- Keeps two batteries from sliding about on the floor of a small tracked robot.
- Each battery is 151 x 98 mm, 140 mm high, and weighs 3 kg. They stand with their long sides together, 0.2 mm apart.
- A foam pad, 120 x 20 x 3 mm, lies between the batteries and the tray on each of the four sides, squeezed by 0.3 mm.
- The tray stands on a flat floor of 2.5 mm aluminium 5052, inside a sealed hull. It is never taken out.
- A separate bar holds the batteries down. Its two posts, 12 mm thick, stand 112 mm to either side of the tray's centre, measured across both batteries, and 28.5 mm toward one end.
- The robot drops off kerbs: allow 5 g in any level direction, or 294 N on one side.
- 100 a year.

The batteries and squeezed pads need 156.4 x 201.6 mm inside. I cut a cross from 2 mm 5052 sheet and bend up four walls. The alloy bends well and welds to a floor of the same kind.

The walls are 28 mm high overall, so a 20 mm pad fits above the bend. They stop 12 mm short of each inside corner, which leaves the corners open: no seam to weld, and no bends that meet. The shorter walls are still 132 mm long and take the 120 mm pad.

At 5 g the load acts at the pad's middle, 16 mm above the tray's own floor: 294 x 16 / (132 x 2²/6) = 53 MPa, well under the sheet's yield.

Outside, the tray is 205.6 mm across both batteries. That leaves 3.2 mm to each post.

CAD program (OpenSCAD, mm):

```openscad
// Battery tray. Four upturned walls with open corners

$fn = 96;

BATTERY = [151, 98, 140];
BATTERY_GAP = 0.2;
TRAY_PAD = [120, 20, 3];  // foam on each wall
TRAY_SQUEEZE = 0.3;
TRAY_T = 2;
TRAY_H = 28;
TRAY_R = 2;
TRAY_CORNER = 12;
TRAY_L = BATTERY[0] + 2 * (TRAY_PAD[2] - TRAY_SQUEEZE);  // inside
TRAY_W = 2 * BATTERY[1] + BATTERY_GAP + 2 * (TRAY_PAD[2] - TRAY_SQUEEZE);

// Centred on x, standing on y = 0
module rounded_rectangle(width, height, r) {
    translate([-width / 2 + r, r])
        offset(r = r)
            square([width - 2 * r, height - 2 * r]);
}

// Floor with a wall bent up at each end
module channel_profile(span) {
    intersection() {
        difference() {
            rounded_rectangle(span + 2 * TRAY_T, 2 * TRAY_H, TRAY_R + TRAY_T);
            translate([0, TRAY_T])
                rounded_rectangle(span, 2 * TRAY_H, TRAY_R);
        }
        translate([-span, 0])
            square([2 * span, TRAY_H]);
    }
}

module channel(span, length) {
    linear_extrude(height = length - 2 * TRAY_CORNER, center = true)
        channel_profile(span);
}

union() {
    rotate([90, 0, 0])
        channel(TRAY_L, TRAY_W);
    rotate([90, 0, 90])
        channel(TRAY_W, TRAY_L);
}
```
